Patients wear a hard plastic shell round the outer side and front of the shin, through which a motor bends the knee. This piece lies between shell and leg.

Datum: on the shell's inner side face, midway between its four large screw heads. x runs along the shin, y to the rear, z away from the leg.

- The shell is 72 mm long in x. Its inner face runs from y = 30 forward at z = 0, round an 18 mm radius, and down the front at y = -52.
- It then follows a quarter circle of 49 mm radius about (y -3, z -59), and ends flat at y = 20.
- Screw heads on the side face: four at x ±10, y ±14, 9.5 mm wide and 0.75 mm proud; two at x ±10, y -30, 5.7 mm wide and 1.65 mm proud.
- Two more of the small heads sit on the front at x ±10, z -51.
- Load: up to 335 N, front to back.
- Calf girths 340 to 425 mm; sweat.
- 100 a year.

Skin must feel neither the shell's edges nor its eight screw heads. Jersey-faced foam does both jobs. It is cut flat and then formed to the shell, so no tool for a curved moulding is needed.

The foam is 6 mm thick. The tallest heads stand 1.65 mm proud, which leaves more than 4 mm between them and the leg before the foam gives. Holes of 10.5 mm and 6.4 mm go right through at the heads. The foam therefore lies flat on the shell, and a key reaches the screws with the pad in place.

The pad covers the shell from end to end over its full 72 mm length, with corners of 6 mm radius. Seen from the front it is 108 mm wide, with 96 mm between its skin faces, so 335 N spreads to about 335 / (72 × 96) = 48 kPa if the load is even.

CAD program (CadQuery, mm):

```python
"""Shank cuff pad.

The origin lies 21 mm from the brief's datum, away from the leg: the shell's inner side face is at z = -21. x and y are the brief's.
"""

import cadquery as cq

HEAD_ROOM = 6.4
M5_HEAD_ROOM = 10.5
CUFF_T = 8
CUFF_BOLT_PITCH = 20
CUFF_BOLT_GAUGE = 28
SHANK_CUFF = dict(z=-15, far=-58, screws=-30, bend=20, end_screws=-72)
LINER_L, LINER_T, FOAM_T = 72, 2, 6
SHANK_LINER = dict(start=30, leaves=-80, radius=50, run=23)  # for girths of 340 to 425

CUFF_BOLTS = [(i * CUFF_BOLT_PITCH / 2, j * CUFF_BOLT_GAUGE / 2) for i in (-1, 1) for j in (-1, 1)]

cuff = SHANK_CUFF
liner = SHANK_LINER

# The pad's outer faces and the radii of its outer bends
side = cuff["z"] - CUFF_T / 2 - LINER_T
front = cuff["far"] + CUFF_T / 2 + LINER_T
bend = cuff["bend"] - LINER_T
wrap = liner["radius"] - LINER_T / 2

start, leaves = liner["start"], liner["leaves"]
back = leaves - wrap
end = front + wrap + liner["run"]

# The bent strip, with rounded corners at both ends
pad = (
    cq.Workplane("YZ")
    .moveTo(start, side)
    .lineTo(front + bend, side)
    .tangentArcPoint((front, side - bend), relative=False)
    .lineTo(front, leaves)
    .tangentArcPoint((front + wrap, back), relative=False)
    .lineTo(end, back)
    .lineTo(end, back + FOAM_T)
    .lineTo(front + wrap, back + FOAM_T)
    .tangentArcPoint((front + FOAM_T, leaves), relative=False)
    .lineTo(front + FOAM_T, side - bend)
    .tangentArcPoint((front + bend, side - FOAM_T), relative=False)
    .lineTo(start, side - FOAM_T)
    .close()
    .extrude(LINER_L / 2, both=True)
    .edges("|Z")
    .filter(lambda e: e.Center().y > 0)
    .fillet(6)
)

# Room for the cuff's bolts, and for the small screws: two on the shell's side and two on its front
row = (-CUFF_BOLT_PITCH / 2, CUFF_BOLT_PITCH / 2)
result = (
    pad
    .copyWorkplane(cq.Workplane("XY", origin=(0, 0, side)))
    .pushPoints(CUFF_BOLTS)
    .circle(M5_HEAD_ROOM / 2)
    .cutBlind(-FOAM_T)
    .copyWorkplane(cq.Workplane("XY", origin=(0, 0, side)))
    .pushPoints([(x, cuff["screws"]) for x in row])
    .circle(HEAD_ROOM / 2)
    .cutBlind(-FOAM_T)
    .copyWorkplane(cq.Workplane("XZ", origin=(0, front, 0)))
    .pushPoints([(x, cuff["end_screws"]) for x in row])
    .circle(HEAD_ROOM / 2)
    .cutBlind(-FOAM_T)
)
```
